Inside a robot's wrist, a belt pulley and a mitre gear share this small rotating part, which runs at up to 5,000 rpm and passes 1 N m. Taking the mitre's apex as datum, the gear (bore 8 mm) occupies 8 to 19 mm with an M3 set screw at 14.5, two 698 bearings (8 x 19 x 6) stand at 19 to 25 and 30 to 36, and the pulley (bore 8 mm) starts at 37, with an M4 set screw at 40.75 and the belt's middle at 50.9. The belt pulls sideways with about 140 N. The number needed is 1,200 a year, running dry and enclosed on the pulley side and in grease at the gear.

The pulley overhangs the outer bearing, and that sets the stress. From the bearing's middle at 33 to the belt at 50.9 is 17.9 mm, so 140×17.9/50.3 = 50 MPa of bending, reversed at every turn. Heat-treated 42CrMo4 bears that with ample margin, and it is turned from 12 mm bar.

The shaft is 48 mm long. A collar of 10.4 mm, 1 mm wide, stands between the outer bearing and the pulley. It bears on the inner ring only and sets both parts along the shaft.

On the bearing side the diameter is ground to 8.004 mm for a light press. On the pulley side it is 7.98 mm, so the pulley slips on. Each set screw gets a flat 0.5 mm deep, which holds the torque better than a round face and keeps burrs out of the bores.

The model, in FreeCAD:

```python
"""Mitre shaft, along z. The mitre's apex lies at z = 36, so each z here is 36 more than the place measured from the apex."""

import FreeCAD as App
import Part
from FreeCAD import Vector

LEAD = 0.5  # lead-in chamfer
PLAY = 0.04  # off the diameter of a spigot that slips in; the pulley's seat takes half
MINIATURE_PRESS = 0.004

FLAT = 0.5  # depth of the flat under a set screw
PULLEY_HUB = 7.5
PULLEY_Y = 73
TWIST_MODULE = 1
TWIST_PINION_TEETH = 24
TWIST_WHEEL_TEETH = 48
COUNTER_Y = TWIST_MODULE * (TWIST_PINION_TEETH + TWIST_WHEEL_TEETH) / 2
MITRE_BACK = 19
SMALL_BEARING = (8, 16, 5)
TRUNNION_END = 72


def screw_flat(d, z):
    return Part.makeBox(1, 24, 5, Vector(d / 2 - FLAT, -12, z - 2.5))


MITRE_Y = COUNTER_Y + MITRE_BACK
SMALL_R, MITRE_FRONT, MITRE_SCREW = (SMALL_BEARING[0] + MINIATURE_PRESS) / 2, 8, 4.5
PULLEY_SEAT_R = (SMALL_BEARING[0] - PLAY / 2) / 2
MITRE_SHAFT = [(0, COUNTER_Y + MITRE_FRONT), (SMALL_R - LEAD, COUNTER_Y + MITRE_FRONT), (SMALL_R, COUNTER_Y + MITRE_FRONT + LEAD), (SMALL_R, TRUNNION_END), (5.2, TRUNNION_END), (5.2, PULLEY_Y),
               (PULLEY_SEAT_R, PULLEY_Y), (PULLEY_SEAT_R, PULLEY_Y + 19 - LEAD), (PULLEY_SEAT_R - LEAD, PULLEY_Y + 19), (0, PULLEY_Y + 19)]
MITRE_SHAFT_CUTS = [screw_flat(SMALL_BEARING[0], z) for z in (MITRE_Y - MITRE_SCREW, PULLEY_Y + PULLEY_HUB / 2)]

profile = Part.makePolygon([Vector(r, 0, z) for r, z in MITRE_SHAFT + MITRE_SHAFT[:1]])
piece = Part.Face(profile).revolve(Vector(0, 0, 0), Vector(0, 0, 1), 360)

result = piece.cut(MITRE_SHAFT_CUTS)
Part.show(result)
```
